Design the post that a folding carrying handle pivots on; each handle has two. Heights are from the post's base, which stands on a flat cover.

1. Handle leg: 8 mm rod, hinged at height 16.5 on a 3 m6 x 14 dowel. Its end lies 4 mm beyond the hinge, its edge rounded to 3 mm, with a dimple in the middle.
2. The leg turns from upright to flat on either side, and the post stops it just past flat.
3. A 3 mm ball under the leg clicks into the dimple. A spring, 3 mm outside, pushes it from below. Both are loaded through the base.
4. An M4 screw comes up through the cover to height 4.5. It holds the post and supports the spring.
5. Pull: 68 N upward.
6. Gloved hands, washing in water, cleanroom air.
7. Another carrier stacks above: stay under 23 mm.

We need 6,000 a year.

A round post suits turning, and 303 stainless machines easily and needs only polishing and passivating to stand washing. It is 15 mm in diameter and 20.5 mm high, with both round rims broken 0.5 mm for gloves. A plain slot would leave edges of about 56° where the cheeks meet the round, and these can cut a glove. So the slot flares at 45° at its mouth and both ends, which takes the cheeks' edges 0.5 mm back and leaves them blunter than a right angle. The outer edges of the slot's floor are broken only 0.2 mm, which leaves the leg's stop at about 95°.

A slot 8.4 mm wide takes the 8 mm leg and leaves 3.3 mm cheeks. It is 8.7 mm deep, so its floor lies 4.7 mm below the hinge. The leg's rounded end sweeps 4.4 mm and just clears it. Past flat, the leg lands on the outer edge of that floor at about 95°, so no separate stop is needed.

The dowel is pressed into cheeks reamed to 2.98 mm. In double shear it sees 68/(2 x 7.07) = 4.8 MPa.

One bore on the axis does the rest: 3.3 mm for ball and spring, threaded M4 for the lowest 6 mm. The screw closes it from below, and the leg keeps the ball in from above.

The part in CadQuery (millimetres):

```python
"""Handle post. The slot runs along x."""

import cadquery as cq

TOP_Z = 178.5
TOP_T = 2
PIN_TIGHT = 2.98
HINGE_Z = 197
POST_D, POST_H, POST_EDGE, POST_SLOT, POST_SLOT_DEPTH = 15, 20.5, 0.5, 8.4, 8.7
POST_Z = TOP_Z + TOP_T
POST_TAP = 6
POST_BORE = 3.3
POST_FLOOR_EDGE = 0.2  # on the outer edges of the slot's floor, where the leg stops

post = (
    cq.Workplane("XY")
    .circle(POST_D / 2)
    .extrude(POST_H)
    .edges("%CIRCLE")
    .chamfer(POST_EDGE)
    .faces("<Z")
    .workplane()
    .hole(POST_BORE)
    .faces("<Z")
    .workplane()
    .hole(4, POST_TAP)
)
# The slot flares at 45 degrees at its ends and mouth, which takes the cheeks' edges back by POST_EDGE
half = POST_SLOT / 2
end = ((POST_D / 2) ** 2 - half**2) ** 0.5 - POST_EDGE
far = end + half
floor = (  # what the slot leaves standing, its rim broken
    cq.Workplane("XY")
    .circle(POST_D)
    .extrude(POST_H - POST_SLOT_DEPTH)
    .edges(">Z")
    .chamfer(POST_D / 2 + POST_FLOOR_EDGE)
)
slot = (
    cq.Workplane("XY", origin=(0, 0, POST_H - POST_SLOT_DEPTH - POST_EDGE))
    .polyline([
        (end, half), (-end, half), (-far, POST_SLOT), (-far, -POST_SLOT),
        (-end, -half), (end, -half), (far, -POST_SLOT), (far, POST_SLOT),
    ])
    .close()
    .extrude(POST_SLOT_DEPTH + POST_EDGE)
    .cut(floor)
)
mouth = (
    cq.Workplane("YZ")
    .polyline([(0, POST_H - half - POST_EDGE), (half + POST_EDGE, POST_H), (-half - POST_EDGE, POST_H)])
    .close()
    .extrude(POST_D, both=True)
)
pin = (
    cq.Workplane("XZ", origin=(0, 0, HINGE_Z - POST_Z))
    .circle(PIN_TIGHT / 2)
    .extrude(POST_D, both=True)
)

result = post.cut(slot).cut(mouth).cut(pin)
```
